We need the cross members of a welded floor stand that carries a control cabinet and a water unit in a bakery. Each spans between two side rails, 40 mm high, whose inner faces are 700 mm apart; all tops lie flush. Measure from the front rail's inner face.

- Two of the three members carry the 180 kg cabinet, half each, through flat bars 40 mm wide that cross them at 50 and 460 mm. Take the worst case as all 90 kg on the rear bar. The bars are bolted to 5 mm lugs, 40 mm wide, welded along these members' upper side edges at the same two places.
- The third takes half of a 75 kg water unit, through 5 mm plates welded along its upper side edge from 0 to 130 and from 570 to 700 mm.

The floor is wet and the stand is washed daily. Three per machine, 60 a year.

The load is modest; water is the harder condition. I use 304 square tube, 40 × 40 × 2, sawn square to 700 mm. It matches the side rails' height, so the tops come flush without packing, and its flat sides take the plates' welds. Welding each end all round to the side rails closes the tube, and I drill no holes in it, so wash water can't collect inside.

With 883 N on the rear bar, the moment is 883 × 460 × 240 / 700 = 139 N m. The section modulus is about 3.6 cm³, which gives 39 MPa, far below the yield of 304. A thinner wall would carry it too, but 2 mm is easier to TIG-weld without burning through. One length serves all three places, so the saw stop is set once.

The part in build123d (millimetres):

```python
"""Cross rail, along x about its middle: the front rail's inner face is at x = -350, the top at z = 20."""

import math
from types import SimpleNamespace as Size
from build123d import *
from build123d.topology import SkipClean

STAND = Size(x=1600, y=780, z=450, tube=40, wall=2, r=3, cross=(100, 800, 900), legs=(20, 800, 1580))
PITCH = {3: 0.5, 4: 0.7, 5: 0.8, 6: 1, 8: 1.25, 10: 1.5, 12: 1.75, 16: 2, 20: 2.5}
CLEAR = {3: 3.4, 4: 4.5, 5: 5.5, 6: 6.6, 8: 9, 10: 11, 12: 13.5, 16: 17.5, 20: 22}
SUNK_HEAD = 2.24  # ISO 10642, times the thread
LEAD_IN, DRILL_POINT, PAD_CORNER = 0.5, 140, 10
ADD, CUT, KEEP = Mode.ADD, Mode.SUBTRACT, Mode.INTERSECT
WAYS = {"+X": (1, 0, 0), "-X": (-1, 0, 0), "+Y": (0, 1, 0), "-Y": (0, -1, 0), "+Z": (0, 0, 1), "-Z": (0, 0, -1)}
CENTRE = [(0, 0)]


def side(way, x=0, y=0, z=0, across=None):
    """A work plane through a point, looking the given way."""
    return Plane((x, y, z), WAYS[across or ("+Y" if "X" in way else "+X")], WAYS[way])


def chamfered(profile):
    """A profile's corners; a third number on one is its chamfer."""
    points = []
    for k, (r, z, *size) in enumerate(profile):
        for near in (profile[k - 1], profile[(k + 1) % len(profile)]) if size else ():
            share = size[0] / math.dist((r, z), near[:2])
            points.append((r + (near[0] - r) * share, z + (near[1] - z) * share))
        points += [] if size else [(r, z)]
    return points


def turn(profile, plane=Plane.XY, mode=ADD, rounds=()):
    """Revolves (radius, height) corners about the plane's normal; rounds: (corner's number, radius)."""
    with BuildSketch(Plane(plane.origin, plane.x_dir, -plane.y_dir)) as half:
        Polygon(*chamfered(profile), align=None)
        for k, radius in rounds:
            fillet(half.vertices().sort_by_distance(profile[k][:2])[0], radius)
    revolve(half.sketch, Axis(plane.origin, plane.z_dir), mode=mode)


def rod(d, z0, z1, plane=Plane.XY, at=CENTRE, mode=ADD, bore=0):
    with BuildSketch(plane.offset(z0)) as circles:
        with Locations(*at):
            Circle(d / 2)
            if bore:
                Circle(bore / 2, mode=CUT)
    extrude(circles.sketch, z1 - z0, plane.z_dir, mode=mode)


def block(w, h, z0, z1, plane=Plane.XY, at=CENTRE, mode=ADD, r=0):
    with BuildSketch(plane.offset(z0)) as outline:
        with Locations(*at):
            RectangleRounded(w, h, r) if r else Rectangle(w, h)
    extrude(outline.sketch, z1 - z0, plane.z_dir, mode=mode)


def prism(points, z0, z1, plane=Plane.XY, mode=ADD, r=0):
    with BuildSketch(plane.offset(z0)) as outline:
        Polygon(*points, align=None)
        if r:
            fillet(outline.vertices(), r)
    extrude(outline.sketch, z1 - z0, plane.z_dir, mode=mode)


def machine(blank, work):
    """Takes the machined features off the piece; work: (plane, features) for each side."""
    holes, point = [], math.tan(math.radians(90 - DRILL_POINT / 2))
    for plane, features in work:
        for f in features:
            with BuildPart(mode=Mode.PRIVATE) as tool:
                r = 0 if f.kind in ("pad", "edge", "trough", "slot") else f.d / 2
                if f.kind == "pad":
                    block(*f.d, 0, f.depth, r=PAD_CORNER)
                elif f.kind == "edge":
                    block(*f.d, -f.depth, 0)
                elif f.kind == "face":
                    rod(f.d, 0, f.depth)
                elif f.kind == "back":
                    rod(f.d, -f.depth, 0, bore=f.inner)
                elif f.kind == "trough":
                    block(*f.d, -f.depth, LEAD_IN, r=PAD_CORNER)
                elif f.kind == "slot":
                    with BuildSketch(Plane.XY.offset(-f.depth)) as oblong:
                        SlotOverall(*f.d, rotation=math.degrees(math.atan2(*f.at[0][::-1])))
                    extrude(oblong.sketch, f.depth + LEAD_IN)
                elif f.kind == "sunk":
                    core, head = CLEAR[f.d] / 2, SUNK_HEAD * r
                    turn([(0, -f.depth), (core, -f.depth), (core, core - head), (head + LEAD_IN, LEAD_IN), (0, LEAD_IN)])
                elif f.kind in ("pocket", "deep bore"):
                    rod(f.d, -f.depth, LEAD_IN)
                elif f.kind == "bore":
                    turn([(0, -f.depth), (r, -f.depth), (r, -LEAD_IN), (r + 2 * LEAD_IN, LEAD_IN), (0, LEAD_IN)])
                elif f.kind == "spigot":
                    turn([(f.inner / 2, -f.depth), (r, -f.depth), (r, LEAD_IN), (f.inner / 2 - 2 * LEAD_IN, LEAD_IN), (f.inner / 2, -LEAD_IN)])
                elif f.kind == "hole":
                    turn([(0, -f.depth - r * point), (r, -f.depth), (r, LEAD_IN), (0, LEAD_IN)])
                else:
                    core, deep = pilot_hole(f)
                    turn([(0, -deep - core / 2 * point), (core / 2, -deep), (core / 2, -f.depth), (r, -f.depth), (r, LEAD_IN), (0, LEAD_IN)])
            placed = [plane * Pos(x, y, f.top) * tool.part.solid() for x, y in f.at]
            if f.kind in ("tap", "ream"):
                holes += placed
            else:
                with SkipClean():
                    blank = blank.cut(*placed)
    with SkipClean():
        add(blank.cut(*holes) if holes else blank, mode=Mode.REPLACE, clean=False)


def pilot_hole(f):
    """Diameter and depth of the hole that a tap or reamer follows."""
    return (round(f.d - PITCH[f.d] + 0.001, 1), f.depth + 2 * PITCH[f.d]) if f.kind == "tap" else (f.d - 0.2, f.depth + 1)


CROSS_L = STAND.y - 2 * STAND.tube
length = CROSS_L
w = STAND.tube
h = STAND.tube
wall = STAND.wall
mitred = False
work = ()

with BuildPart() as tube:
    block(w, h, -length / 2, length / 2, side("+X"), r=STAND.r)
    block(w - 2 * wall, h - 2 * wall, -length / 2, length / 2, side("+X"), mode=CUT, r=max(STAND.r - wall, 0))
    if mitred:
        prism([(-length / 2, -w / 2), (length / 2, -w / 2), (length / 2 - w, w / 2), (w - length / 2, w / 2)], -h, h, mode=KEEP)
    if work:
        machine(tube.part, work)

result = tube.part
```
